The safety latch of a vehicle lift is released by hand with a light tubular lever. This part joins the lever to the latch pawl.

The pawl is a 20 mm thick steel plate. It has a flat seat, 26 mm long, square to the lever's axis and 24 mm from the pawl's pivot. The lever is a steel tube, 16 mm outside with a 1.2 mm wall and 235 mm long, and its far end should come about 270 mm from the pivot. A hard pull there is 200 N.

The lever's side hangs outward, so any weight in it works against the pawl's falling into place. Pawl and lever stay together for life, and are plated as one. The shop is damp. We need 1,000 a year.

Welding a 1.2 mm tube straight to a 20 mm plate is the problem: heat enough for the plate burns through the tube. So this piece steps the thickness down. Its root is 16 mm across with an 8 mm bore, a 4 mm wall that can be welded properly to the pawl. A 13 mm spigot, 15 mm long, enters the tube's 13.6 mm bore, centres it and backs its weld.

The root is 15 mm long, which keeps the two welds apart and puts the lever's end 274 mm from the pivot. At the pawl, 200 N x 250 mm bends it at about 133 MPa, fine for S355. The bore keeps the weight down to some 27 g.

It is turned and drilled from bar and parted off, with a chamfer on the spigot. Zinc plating follows, once pawl, stub and lever are welded together.

CAD program (FreeCAD, mm):

```python
"""Lever stub. z = 0 is the shoulder that the tube butts on, 39 mm from the pawl's pivot; +z runs out along the lever."""

import FreeCAD as App
import Part
from FreeCAD import Vector

LEVER_D = 16
STUB_L, STUB_BORE, STUB_SPIGOT = 15, 8, 13  # the lever's root, whose wall steps down from the thick pawl to the thin tube
outline = [(STUB_BORE, -STUB_L), (LEVER_D, -STUB_L), (LEVER_D, 0), (STUB_SPIGOT, 0), (STUB_SPIGOT, STUB_L - 1), (STUB_SPIGOT - 2, STUB_L), (STUB_BORE, STUB_L)]

points = [Vector(d / 2, 0, z) for d, z in outline]
profile = Part.Face(Part.makePolygon(points + points[:1]))
result = profile.revolve(Vector(0, 0, 0), Vector(0, 0, 1), 360)
Part.show(result)
```
